Behind the two pallets of a palletizing cell a floor-level beam carries the pallet stops and hides two sensors and their leads. Measured from the cell's middle and the floor, the pallets' middles are at 1028 mm each side; stops 30 mm wide and 50 mm high stand against its front at 508 and 1548 mm, base tubes 60 wide and 120 high meet it at 345 mm, and anchor lugs hold its back at 300 and 1400 mm. These lugs are the base's only anchors, so the beam also holds down the robot arm that stands on the base, whose shoulder drive peaks at 1147 N m. M18 x 1 sensors, 50 mm long, look forward at 1028 mm and 35 mm up, seven 5 mm leads enter the front at its middle, 60 mm up, and five of them go on out at the back, an empty pallet may push one stop with 500 N, and 300 are needed a year.

The beam has to be a straight seat for welded stops and a duct for leads, so it is a sawn S235 box tube, 120 x 120 x 4 mm. The 120 mm height matches the base tubes, and the 112 mm inside takes a 50 mm sensor with room for its lead to turn. Strength is no issue: 500 N midway between lugs 1100 mm apart gives 138 N m, or about 2 MPa. Twice the arm's 1147 N m, to allow for the height of its shoulder, would give about 33 MPa if the beam took it all in bending, and S235 yields at 235.

At 3200 mm long it runs 37 mm past the outer stops. The sensors screw straight into M18 threads in the front wall, 4 mm deep, which saves brackets. Two Ø25 holes face each other at the middle, wide enough for a bush and the bundle of seven leads. The holes are drilled in a jig, and the beam is powder coated after welding, with the M18 threads plugged.

The part in build123d (millimetres):

```python
"""Stop beam, lying along z from its left end at 0, with the cell's middle at z = 1600. Its front faces -x and its top +y; the floor is at y = -60."""

import math
from collections import namedtuple
from functools import cache
from build123d import *

BASE_H = 120
BASE_WALL = 4
BEAM_HALF = 1600
NARROW_WAY = 25
SENSOR_D = 18
PALLET_X = 1028
PITCH = {3: 0.5, 4: 0.7, 5: 0.8, 6: 1, 8: 1.25, 10: 1.5, 12: 1.75, 16: 2, 18: 1, 22: 1.5, 40: 1.5}
POINT = math.tan(math.radians(31))
SINK_RIM = 1  # what a deep countersink leaves of the point of the drill that made its way
X = Vector(1, 0, 0)
Bore = namedtuple("Bore", "at along d depth kind blind sink bore", defaults=("drill", False, 0, None))


def facing(at, way):
    return Plane(Vector(at), z_dir=Vector(way)).location


def chamfered(points):
    """An outline whose corners (r, z, chamfer) are broken."""
    out = []
    for k, p in enumerate(points):
        if len(p) == 2:
            out.append(p)
            continue
        for q in (points[k - 1], points[(k + 1) % len(points)]):
            share = p[2] / math.dist(p[:2], q[:2])
            out.append((p[0] + (q[0] - p[0]) * share, p[1] + (q[1] - p[1]) * share))
    return out


def outline(points, plane=Plane.XZ):
    with BuildSketch(plane) as sketch:
        with BuildLine():
            Polyline(*chamfered(points), close=True)
        make_face()
    return sketch.sketch


def core_d(hole):
    """The drill that goes before a tap or a reamer."""
    if hole.kind == "tap":
        return round(hole.d - PITCH[hole.d] + 0.01, 1)
    return round(hole.d - 0.2, 1) if hole.kind == "ream" else hole.d


def drilled_depth(hole):
    """How deep a blind hole has its drill's full diameter."""
    return hole.depth + {"tap": 2 * PITCH.get(hole.d, 0), "ream": 0.5, "drill": 0}[hole.kind]


@cache
def hole_shape(d, depth, kind, blind, sink, bore):
    hole, r = Bore(None, None, d, depth, kind), d / 2
    points = [(r, 0)]
    if sink:
        points = [(sink / 2 + 1, 1), (r, r - sink / 2)]
    if bore:
        points = [(bore[0] / 2, 0), (bore[0] / 2, -bore[1]), (r, -bore[1])]
    if bore and sink:
        points = [(bore[0] / 2, 0), (bore[0] / 2, SINK_RIM * (POINT - 1) - bore[1]), (sink / 2 - SINK_RIM, -SINK_RIM - bore[1]), (r, r - sink / 2 - bore[1])]
    points.append((r, -depth))
    core, deep = core_d(hole) / 2, drilled_depth(hole)
    end = [(core, -depth), (core, -deep), (0, -deep - core * POINT)] if blind else [(0, -depth)]
    with BuildPart() as tool:
        revolve(outline(list(dict.fromkeys([(0, points[0][1]), *points, *end]))), Axis.Z)
    return tool.part


def drill(holes):
    """Cuts the holes out of the piece that is being built."""
    add([facing(h.at, -h.along) * hole_shape(*h[2:]) for h in holes], mode=Mode.SUBTRACT)


def box_section(w, h, wall, plane=Plane.XY):
    with BuildSketch(plane) as sketch:
        RectangleRounded(w, h, box_radius(wall))
        RectangleRounded(w - 2 * wall, h - 2 * wall, box_radius(wall) - wall, mode=Mode.SUBTRACT)
    return sketch.sketch


def box_radius(wall):
    return 1.5 * wall


@cache
def make_tube(length, w, h, wall, start=0, end=0):
    """Box tube along z from 0; start and end are mitres."""
    with BuildPart() as tube:
        extrude(box_section(w, h, wall, Plane.XY.offset(-w * bool(start))), length + w * (bool(start) + bool(end)))
        for z, mitre, keep in ((0, start, Keep.TOP), (length, end, Keep.BOTTOM)):
            if mitre:
                split(bisect_by=Plane((0, 0, z), z_dir=(-math.tan(math.radians(mitre)), 0, 1)), keep=keep)
    return tube.part


SENSOR_Z, FIELD_Z = 35, 60


def beam_holes():
    return [*[Bore(Vector(-BASE_H / 2, SENSOR_Z - BASE_H / 2, BEAM_HALF + x), X, SENSOR_D, BASE_WALL, "tap") for x in (-PALLET_X, PALLET_X)],
            *[Bore(Vector(side * BASE_H / 2, FIELD_Z - BASE_H / 2, BEAM_HALF), -side * X, NARROW_WAY, BASE_WALL) for side in (-1, 1)]]


@cache
def make_stop_beam():
    with BuildPart() as beam:
        add(make_tube(2 * BEAM_HALF, BASE_H, BASE_H, BASE_WALL))
        drill(beam_holes())
    return beam.part


result = make_stop_beam()
```
